Four small silver discs per toy robot, 400,000 a year, cover the ends of its knees and look like pivot bolts. The knees don't move.

Put the datum at the centre of the knee's end face, with the axis pointing out. The face is 14 mm across and very slightly coned. The wall behind it is 1.6 mm thick and has a 3.3 mm hole on the axis. The knee's two shells meet on a plane through that axis, so each shell holds half of the hole, and the disc can be laid in before they close. Behind the wall there is a space 15 mm across and 6.9 mm deep.

Stay within 4 mm of the face, because the two knees stand close together. A child will pick at these discs, and they must never come off. There is no glue station at this point of the line.

The open seam gives a way to hold the disc without glue. Below the 10.5 mm disc a 3.2 mm stem passes through the wall and ends in a flange 5.2 mm across. Once the shells close, the flange overlaps the 3.3 mm hole by (5.2 - 3.3) / 2 = 0.95 mm all round, so the disc can come off only if the stem, flange or wall breaks.

The stem leaves about 0.1 mm between flange and wall, so the seam closes without being forced.

I mould it in ABS and spray it silver. The flange would lock in a mould that opened along the axis, so the mould parts through the axis instead. A side core then forms the visible end. That end stands 2 mm off the knee, half the room, and has a ring groove 0.7 mm deep that makes it read as a bolt.

The part in build123d (millimetres):

```python
"""Knee cap."""

from functools import cache
from build123d import *

KNEE_STEPS = [(0, 13.3), (9.5, 13), (10, 11.5), (12.6, 11), (13, 9.6), (15.2, 9), (15.6, 7), (15.9, 0)]  # along the axis, radius
KNEE_ROOM = [(0, 11.7), (8.3, 11.5), (9, 10), (11.3, 9.6), (11.8, 8.1), (13.9, 7.5), (14.3, 0)]
KNEE_CAP_D = 10.5
KNEE_CAP_STEM = 3.2
KNEE_CAP_FLANGE = 5.2


def turned(profile, arc=360):
    """A profile of (radius, z) revolved about z; a pair of points in it is an arc through the first to the second."""
    with BuildPart() as part:
        with BuildSketch(Plane.XZ):
            with BuildLine():
                at = profile[0]
                for step in [*profile[1:], profile[0]]:
                    at = (ThreePointArc(at, *step) if isinstance(step[0], tuple) else Line(at, step)) @ 1
            make_face()
        revolve(axis=Axis.Z, revolution_arc=arc)
    return part.part.solid()


@cache
def knee_cap_body(dished=False):
    """Its stem lies in the knee's seam, and the flange on it is trapped behind the wall."""
    r, stem, flange, wall = KNEE_CAP_D / 2, KNEE_CAP_STEM / 2, KNEE_CAP_FLANGE / 2, KNEE_STEPS[-1][0] - KNEE_ROOM[-1][0]
    face = [(r - 1.6, 2), (r - 1.9, 1.3), (1.9, 1.3), (1.6, 2)] if dished else []
    return turned([(0, -wall - 1.5), (flange - 0.3, -wall - 1.45), (flange, -wall - 1.15), (flange, -wall - 0.25), (stem, -wall - 0.15), (stem, -0.03), (r, 0.03), (r - 0.1, 1.4), (r - 0.7, 2), *face, (0, 2)])


result = knee_cap_body(True)
```
